Two equal plates pull an oven door's counterbalance slider; design the plate. Positions are in mm behind / above the hinge axis.
- One end takes a 3.8 mm rivet, which circles the axis at 15.5 mm radius, from 26 to 115° above the rearward level. The other, 88.5 mm away, takes a 5.3 mm slider pin on a line 5.5 above the axis.
- A second 3.8 mm rivet ties the pair together.
- Pull: 1.1 kN a plate.
- The plates must pass under a 7 mm roller at 27 to 32 / 9.7 and an 8.8 mm spring at 37 to 68 / 11.8. They may dip to 9 below the axis.
- For door removal, a hook pushes with 220 N on a flat face near the first rivet. The face lies on a radius at 193°, counted upward from the line to the slider pin, between 5.4 and 8.8 mm out. It looks down, and the hook pushes up.
- 1,000,000 plates a year; 130 °C.

A straight plate would run into the roller and spring, so this one sags between its holes. At its waist, about 18 mm from the first rivet, it is 6.3 mm deep and its middle lies 9.3 mm below the line of pull.

That offset sets the stress: 1100 × 9.3 / 16.5 + 1100 / 15.8 = about 690 MPa, and somewhat more on the inside of the curve. Mild strip would yield. I use 2.5 mm C45, blanked flat and hardened to 48 HRC, then tumbled clean and coated with zinc flake. Pickling or electroplating would charge steel this hard with hydrogen, and a plate could crack under load. Large radii, 16 to 22 mm at the sag, keep the stress from peaking.

The tooth for the hook is part of the outline and reaches 8.2 mm from the rivet's centre. Its face is radial, so the hook pushes square on it. The tie rivet's hole sits 65 mm along and 8 mm down, in the deep part behind the waist. The plate is symmetrical through its thickness, so one blank serves both sides.

The model, in FreeCAD:

```python
"""Link. Its origin is the first rivet's centre, at mid-thickness; X runs to the slider pin and Y up.

PIVOT (the hinge axis) and SLIDE_Z count from a point 2 mm in front of the hinge axis and 6 mm below it.
"""

import FreeCAD as App
import Part
from FreeCAD import Vector
from math import acos, asin, atan2, cos, degrees, dist, radians, sin

PIVOT = (2, 6)
SLIDE_Z = 11.5
FRONT_PIN_D = 5.5
LEAN = 24  # forward lean of the door's arm, in degrees, while the hook holds
CRANK_R = 15.5
CRANK_ANGLE = 29
CATCH_ANGLE, CATCH_R = 165, 0.8  # where the hook holds the tooth's face, about the first rivet, in degrees from a line that leans with the arm and points level rearward when the arm is upright; radius of the tooth's tip and root
LINK_L, LINK_T, LINK_D, LINK_EYE_R = 88.5, 2.5, 4, 5
LINK_STAY = (65, -8)
TOOTH_R = 8.2


def polar(r, angle, about=(0, 0)):
    return about[0] + r * cos(radians(angle)), about[1] + r * sin(radians(angle))


def on_arm(point, lean=LEAN):
    return polar(dist(point, (0, 0)), degrees(atan2(point[1], point[0])) + lean, PIVOT)


def offset_at(out, aside, angle, about=(0, 0)):
    """The point so far out along the angle, and so far to its left."""
    return polar(aside, angle + 90, polar(out, angle, about))


def link_angle(lean):
    return degrees(asin((SLIDE_Z - on_arm(CRANK, lean)[1]) / LINK_L))


def belt(circles):
    """Arcs (start, middle, end) of a line drawn anticlockwise round circles (x, y, r); a negative r is a hollow."""
    normals = [
        degrees(atan2(b[1] - a[1], b[0] - a[0]) - acos((a[2] - b[2]) / dist(a[:2], b[:2])))
        for a, b in zip(circles, circles[1:] + circles[:1])
    ]
    arcs = []
    for (x, y, r), start, end in zip(circles, normals[-1:] + normals, normals):
        sweep = (end - start) % 360 - 360 * (r < 0)
        arcs.append([polar(r, start + sweep * f, (x, y)) for f in (0, 0.5, 1)])
    return arcs


def outline(arcs, z):
    """The closed wire of the arcs, joined by straight lines."""
    arcs = [[Vector(x, y, z) for x, y in arc] for arc in arcs]
    edges = []
    for arc, following in zip(arcs, arcs[1:] + arcs[:1]):
        edges.append(Part.Arc(*arc).toShape())
        edges.append(Part.LineSegment(arc[2], following[0]).toShape())
    return Part.Wire(edges)


CRANK = polar(CRANK_R, CRANK_ANGLE)
LINK_ANGLE = link_angle(LEAN)
TOOTH = [(*offset_at(out, -r, CATCH_ANGLE + LEAN - LINK_ANGLE), r) for out, r in ((TOOTH_R - CATCH_R, CATCH_R), (LINK_EYE_R + CATCH_R, -CATCH_R))]
LINK = belt([(0, 0, LINK_EYE_R), (25, 2, 16), (64, 7.4, 20), (LINK_L, 0, 6), (75, 5.5, -8), (25, 15, -22), (0, 0, LINK_EYE_R), *TOOTH])
LINK_HOLES = [(0, 0, LINK_D), (*LINK_STAY, LINK_D), (LINK_L, 0, FRONT_PIN_D)]

result = Part.Face(outline(LINK, -LINK_T / 2)).extrude(Vector(0, 0, LINK_T))
for x, y, d in LINK_HOLES:
    result = result.cut(Part.makeCylinder(d / 2, LINK_T, Vector(x, y, -LINK_T / 2)))

Part.show(result)
```
